The disc is the turning half of a motor's holding brake: squeezed between two flat steel faces, it stops the shaft. Released, it spins free at 5000 rpm.

Take the disc's front face as zero. In front of it is a fixed plate with a 23 mm bore, behind it an armature with a 13 mm bore. Spacers 8.95 long set the room for the disc, the 3.75 mm armature and 0.2 mm of air gap. They are 5 mm across and stand on a 44 mm circle round the disc.

The shaft's hub has an external involute spline, module 1, 20 teeth, 20° pressure angle, 22 mm over the tips and 0.06 mm thin in the tooth. It ends at 4.45 behind zero, where its teeth are chamfered 0.8. The disc must slide freely on it.

Springs press with 240 N, falling to 234 N when wear has opened the air gap to 0.3 mm. The brake must hold 2.5 N m at a friction of 0.3, and may reach 3.4. Make 1,000 a year.

8.95 − 3.75 − 0.2 leaves exactly 5 mm for the disc, and every hundredth off goes into the air gap. So it is one piece of bakelite friction stock, turned and faced to thickness, with no glued linings whose bond lines would add error.

Torque wants the largest radius. The spacers' inner edges lie at 19.5 mm, so the disc is 38 across and clears them by 0.5. Only a raised ring from 33.5 to 38 mm touches, 0.3 proud on each side. That fixes the mean radius at 17.875: 240 × 2 × 0.017875 × 0.3 = 2.57 N m when new. At the worn gap 234 × 2 × 0.017875 × 0.3 = 2.51 N m, which is enough, with only 0.01 to spare. A ring from 32 mm, with a mean radius of 17.5, would hold 2.52 N m when new but only 2.46 when worn, 0.04 short. The pressure is 240 / 253 = 0.95 MPa, against 240 / 330 = 0.7 MPa with the wider ring.

The spline is broached with a 19 mm bore and 22.4 mm roots, so the hub's tips run free. At 3.4 N m the teeth carry 340 N, under 5 MPa if all twenty share it. The bore is chamfered 0.8 to find the hub.

CAD program (CadQuery, mm):

```python
"""Brake disc."""

import math
import cadquery as cq

DISC_D, DISC_T, FACE_ID, FACE_H = 38, 5, 33.5, 0.3  # the narrow ring still holds 2.5 N m at the worn gap
MODULE = 1
SPLINES = 20
PRESSURE_ANGLE = 20
SPLINE_LEAD = 0.8
DISC_BORE, DISC_ROOT_D = (MODULE * (SPLINES + k) for k in (-1, 2.4))


def polar(r, angle):
    return r * math.cos(math.radians(angle)), r * math.sin(math.radians(angle))


def spline_teeth(tip_d, length, play=0):
    """Involute teeth round a core; play comes off their thickness."""
    pitch, pressure = MODULE * SPLINES / 2, math.radians(PRESSURE_ANGLE)
    base, tip = pitch * math.cos(pressure), tip_d / 2

    def involute(a):
        return math.tan(a) - a

    def flank(r, way):
        half = (math.pi * MODULE / 2 - play) / (2 * pitch) + involute(pressure) - involute(math.acos(min(1, base / r)))
        return polar(r, way * math.degrees(half))

    tooth = (
        cq.Workplane("XY")
        .moveTo(*flank(base, -1))
        .threePointArc(flank(pitch, -1), flank(tip, -1))
        .threePointArc((tip, 0), flank(tip, 1))
        .threePointArc(flank(pitch, 1), flank(base, 1))
        .close()
        .extrude(length)
        .val()
    )
    return cq.Workplane("XY").polarArray(0, 0, 360, SPLINES).eachpoint(lambda loc: tooth.moved(loc))


bore, face, rim, web = DISC_BORE / 2, FACE_ID / 2, DISC_D / 2, DISC_T - FACE_H

# one piece of friction stock, with a raised ring on each side
disc = (
    cq.Workplane("XZ")
    .polyline([
        (bore, FACE_H + SPLINE_LEAD),
        (bore + SPLINE_LEAD, FACE_H),
        (face - FACE_H, FACE_H),
        (face, 0),
        (rim, 0),
        (rim, DISC_T),
        (face, DISC_T),
        (face - FACE_H, web),
        (bore + SPLINE_LEAD, web),
        (bore, web - SPLINE_LEAD),
    ])
    .close()
    .revolve(360, (0, 0, 0), (0, 1, 0))
    .cut(spline_teeth(DISC_ROOT_D, DISC_T))
)

result = disc
```
